Needed: 20 a year, for the left side of a knee brace that ends the knee's travel at set angles.

- The bar carries the thigh's push to the hinge and strikes a stop at each end of travel.
- Datum: knee axis, midplane of a 7.8 mm slot. Coordinates are (up the thigh, forward), in mm.
- Pivot: a plain bush, 10 mm outside and 6 mm long. A 0.8 mm steel arm lies on each face of the bar, in a bed sunk 0.6 mm into the slot's wall.
- Front stop's face, at 0°: from (6, 30) to (2, 43). Rear stop's face, at 0°: from (32, -3) to (43, -19). The stops' stems come within 17.8 mm of the axis.
- Lower strap carrier: channel 36.4 mm wide, 68 mm long, centred at 109, seated 7.5 mm toward the leg; screws at 80 and 138.
- Top carrier: tongue 5 mm thick and 56 mm long, 25.6 mm deep and 32.6 at its root, entering at 170; midplane 2.25 mm toward the leg, front edge at 11.8. A sprung barb stands 1.2 mm out from that edge, between 148 and 157.
- Load: 35 N m; 368 N from a strap at 204.

Two stops, a pivot and two carriers have to meet in one flat bar. It is printed solid in PETG on its outer face, which is flat from end to end, so the layers run along the bar and carry its bending.

- The head is 7 mm thick to turn in the slot. Between 68 and 74.5 mm the bar thickens toward the leg to 11 mm, which makes room for the socket.
- The hub's radius is 16.5 mm, so both stems pass it with 1.3 mm to spare.
- The head's two flanks follow the stops' faces, 0.3 mm clear, so the load spreads over a face and not an edge.
- A pocket under the lower carrier saves mass. That section, 36 x 11 mm less 24 x 9.2 mm, sees 35,000 / 1,790 = 20 MPa.
- At the top the rear edge swells until the bar is 45 mm deep, round the tongue's root.
- The bush's seat is reamed for a press fit.

The part in CadQuery (millimetres):

```python
"""Left thigh bar, about the knee axis: X up the thigh, Y forward. It is drawn with the leg at -Z; the last step mirrors it, so that the leg lies at +Z."""

import math
import cadquery as cq

FIT, PLAY, SLIDE = 0.2, 0.3, 0.5  # clearance: pushed together, moving, and sliding on a rough face
EDGE = 0.6  # chamfer on handled edges
CORNER = 1.2  # radius of corners that stand out
LEAD = 0.4  # lead-in of bores and pockets
BAR_W = 36
THIGH_L, THIGH_T, THIGH_END_T = 170, 7, 11
THIGH_RAMP = (68, 74.5)  # the bar thickens toward the leg between these
NOSE, CREST, NECK_REAR = 41, (30, 45), 22.5  # height of the head at the front stop, the corner of its front edge, and the neck's rear edge
NECK_END = (64, 72.5)  # the neck's rear edge runs in to the bar between these, the front edge at the second
CREST_R, NECK_R, BLEND_R = 12, 16, 8
CORE_W, CORE_FLOOR, CORE_WALL = 24, 1.8, 3  # pocket under the lower carrier: its width, the floor left under it, and the wall at each end
CHEEK_R = 35
PITCH = 15
STRAIGHT_AT = 90  # the front stop ends the straightening at 0 degrees from here
LOCK_AT = -28  # the rear stop allows no bending from here, and 15 degrees more for each of its eight further teeth
HUB_R, HUB_BLEND = 16.5, 8
BUSH_D = 10
FRONT_FOOT, FRONT_LEAN = (30, -6), PITCH
REAR_FOOT, REAR_LEAN = (29.5, -12), 25  # foot, where a stop's face begins, and lean, the slope of that face in degrees
FOOT_R = 19
STEM_TIP = (17.8, -2.7)
INNER_STRAP_AT = 109  # either side of the pivot
CARRIER_L = 68
CARRIER_T = 5
CARRIER_ROUND = 6
CARRIER_SCREWS, SCREW_SUNK = (-29, 29), 1  # from the lower carrier's middle, and how deep their heads are sunk
PLUG_L, PLUG_WINDOW, PLUG_SWELL, PLUG_RUN_IN, PLUG_FULL = 56, 12.5, 9, 27, 14
TONGUE_T = 5
SOCKET_R = 0.8
MOUTH_CHAMFER = 1.6
SOCKET_WALL, REAR_WALL = 6, 4  # before and behind the tongue
WINDOW_L, SHOULDER_GAP = 11, 0.2
M3_HEAD, M3_HOLE, INSERT_D, INSERT_L = 6.72, 3.4, 4, 5  # ISO 10642, A2, with a nylon locking patch, in a heat-set insert
M3_LONG = 12
TONGUE_SCREW_AT = THIGH_L - INNER_STRAP_AT - CARRIER_SCREWS[1]  # on the thigh, one screw holds both carriers
CARRIER_GRIP = CARRIER_T - SCREW_SUNK
THIGH_SEAT = THIGH_T / 2 - THIGH_END_T
THIGH_SKIN = (THIGH_END_T - TONGUE_T - SLIDE) / 2  # on each side of a socket
THIGH_SOCKET = THIGH_SEAT + THIGH_SKIN + TONGUE_T / 2


def polar(radius, degrees):
    return radius * math.cos(math.radians(degrees)), radius * math.sin(math.radians(degrees))


def turned(point, degrees, side=1):
    """A point turned about the pivot; with side -1 it is first mirrored in X."""
    (x, y), (cos, sin) = point, polar(1, degrees)
    return x * cos - side * y * sin, x * sin + side * y * cos


def reach_to(point, degrees, y):
    """Where a line from the point in this direction comes to y."""
    return point[0] + (y - point[1]) / math.tan(math.radians(degrees)), y


def bore(diameter, top, bottom):
    """The room of a through hole along Z with a lead-in at each end."""
    r = diameter / 2
    return (
        cq.Workplane("XZ")
        .polyline([(0, bottom), (r + LEAD, bottom), (r, bottom + LEAD), (r, top - LEAD), (r + LEAD, top), (0, top)])
        .close()
        .revolve(360, (0, 0), (0, 1))
    )


def insert_hole(x, face):
    """The room of a heat-set insert and of its screw's tip, in a face that looks toward the leg."""
    return cq.Workplane("XY", origin=(x, 0, face)).circle(INSERT_D / 2).extrude(INSERT_L + 1)


def countersunk(x, face, depth):
    """The room of a countersunk screw that comes from the leg's side."""
    head, hole = M3_HEAD / 2, M3_HOLE / 2
    return (
        cq.Workplane("XZ", origin=(x, 0, face))
        .polyline([(0, 0), (head, 0), (hole, head - hole), (hole, depth), (0, depth)])
        .close()
        .revolve(360, (0, 0), (0, 1))
    )


def round_off(body, radius, *corners):
    """Fillets the upright edges of the body that lie nearest to these points."""
    uprights = body.edges("|Z").vals()
    nearest = [min(uprights, key=lambda e: math.dist(e.Center().toTuple()[:2], corner)) for corner in corners]
    return body.newObject(nearest).fillet(radius)


def anvil(foot, lean, u, clear=0):
    """The point of a stop's anvil face, u from the pivot."""
    return u, foot[1] + (u - foot[0]) * math.tan(math.radians(lean)) - clear


def bar_end(mouth):
    """The corners of a bar's outline round its socket, from the rear edge to the front one; mouth: its X."""
    return [
        (mouth - PLUG_RUN_IN, -BAR_W / 2),
        (mouth - PLUG_FULL, -BAR_W / 2 - PLUG_SWELL),
        (mouth, -BAR_W / 2 - PLUG_SWELL),
        (mouth, BAR_W / 2),
    ]


def tongue(clear, bottom, height):
    """The tongue of an end carrier, wide at its root; with clearance, its socket."""
    front, rear, tip = BAR_W / 2 - SOCKET_WALL - FIT + clear, REAR_WALL + FIT - clear - BAR_W / 2, -PLUG_L - 2 * clear
    knees = [(-PLUG_RUN_IN, rear), (-PLUG_FULL, -front - PLUG_SWELL)]
    body = (
        cq.Workplane("XY", origin=(0, 0, bottom))
        .polyline([(SHOULDER_GAP, front), (tip, front), (tip, rear), *knees, (SHOULDER_GAP, -front - PLUG_SWELL)])
        .close()
        .extrude(height)
    )
    return round_off(body, BLEND_R, *knees)


def socket(mouth, middle, screw_l, grip):
    """The room of an end carrier's tongue, of its catch window and of its screw; mouth: X of the bar's end; middle: Z of the tongue, which lies on the inner skin; grip: from there to the screw's head."""
    high, inner = TONGUE_T + SLIDE, -TONGUE_T / 2
    room = (
        tongue(FIT, inner, high)
        .faces("|Z")
        .edges()
        .filter(lambda e: e.BoundingBox().xlen > FIT)
        .fillet(SOCKET_R)
    )
    window = (
        cq.Workplane("XY")
        .box(WINDOW_L, BAR_W, high, centered=False)
        .edges("|Y")
        .fillet(CORNER)
        .translate((-PLUG_WINDOW - WINDOW_L, 0, inner))
    )
    wide = BAR_W + PLUG_SWELL - 2 * SOCKET_WALL + 2 * MOUTH_CHAMFER
    deep = MOUTH_CHAMFER + SOCKET_R
    flare = (
        cq.Workplane("XY", origin=(0, -PLUG_SWELL / 2, inner))
        .polyline([(0, -wide / 2), (0, wide / 2), (-deep, wide / 2 - deep), (-deep, deep - wide / 2)])
        .close()
        .extrude(high)
    )
    lip = (
        cq.Workplane("YZ", origin=(0, -PLUG_SWELL / 2, SLIDE / 2))
        .rect(wide, high + 2 * LEAD)
        .workplane(offset=-LEAD)
        .rect(wide - 2 * LEAD, high)
        .loft()
    )
    hole = countersunk(-TONGUE_SCREW_AT, inner - grip, screw_l + 1)
    return room.union(window).union(flare).union(lip).union(hole).translate((mouth, 0, middle))


def core(start, end, mouth, back):
    """The room of a pocket in a bar, between two X; mouth: Z where it opens; back: Z of the face behind it."""
    return (
        cq.Workplane("XY", origin=((start + end) / 2, 0, mouth))
        .rect(end - start - 2 * CORE_WALL, CORE_W)
        .extrude(back - CORE_FLOOR - mouth)
        .edges("|Z")
        .fillet(CARRIER_ROUND)
    )


def long_edges(part, at_least):
    """The straight edges that run along the front and the back of a bar."""
    return part.edges("%LINE").filter(
        lambda e: abs(abs(e.Center().y) - BAR_W / 2) < 0.01 and e.BoundingBox().xlen > at_least
    )


def thigh_outline():
    """The thigh bar from the side, as a prism. Its head has a flank for each stop, and a hub that both stems pass."""
    tip = (HUB_R - 1, STEM_TIP[1] + PLAY)
    front = [turned(point, STRAIGHT_AT) for point in (tip, anvil(FRONT_FOOT, FRONT_LEAN, FRONT_FOOT[0], PLAY))]
    rear = [turned(point, LOCK_AT, -1) for point in (tip, anvil(REAR_FOOT, REAR_LEAN, REAR_FOOT[0], PLAY))]
    nose = turned(anvil(FRONT_FOOT, FRONT_LEAN, NOSE, PLAY), STRAIGHT_AT)
    heel = reach_to(rear[-1], LOCK_AT - REAR_LEAN, -NECK_REAR)
    neck, ends = (NECK_END[0], -NECK_REAR), [(NECK_END[1], way * BAR_W / 2) for way in (-1, 1)]
    corners = [*rear, heel, neck, ends[0], *bar_end(THIGH_L), ends[1], CREST, nose, *front[::-1]]
    hub = cq.Workplane("XY", origin=(0, 0, -BAR_W)).circle(HUB_R).extrude(2 * BAR_W)
    outline = cq.Workplane("XY", origin=(0, 0, -BAR_W)).polyline(corners).close().extrude(2 * BAR_W).union(hub)
    outline = round_off(outline, HUB_BLEND, front[0], rear[0])
    outline = round_off(outline, FOOT_R, front[-1], rear[-1])
    outline = round_off(outline, BLEND_R, heel, neck)
    outline = round_off(outline, NECK_R, *ends)
    outline = round_off(outline, CREST_R, CREST)
    return round_off(outline, CORNER, nose, *bar_end(THIGH_L)[-2:])


top = THIGH_T / 2
bar = (
    cq.Workplane("XZ", origin=(0, 2 * CHEEK_R, 0))  # thin at the knee, thick under the straps
    .polyline([
        (-CHEEK_R, top),
        (-CHEEK_R, -top),
        (THIGH_RAMP[0], -top),
        (THIGH_RAMP[1], THIGH_SEAT),
        (THIGH_L + 1, THIGH_SEAT),
        (THIGH_L + 1, top),
    ])
    .close()
    .extrude(4 * CHEEK_R)
    .intersect(thigh_outline())
)
bar = long_edges(bar, CARRIER_L / 2).chamfer(EDGE)
screw = INNER_STRAP_AT + CARRIER_SCREWS[0]
bar = (
    bar.cut(bore(BUSH_D, top, -top))
    .cut(insert_hole(screw, THIGH_SEAT))
    .cut(socket(THIGH_L, THIGH_SOCKET, M3_LONG, THIGH_SKIN + CARRIER_GRIP))
    .cut(core(screw + INSERT_D / 2, THIGH_L - PLUG_L, THIGH_SEAT, top))
)

result = bar.mirror("XY")
```
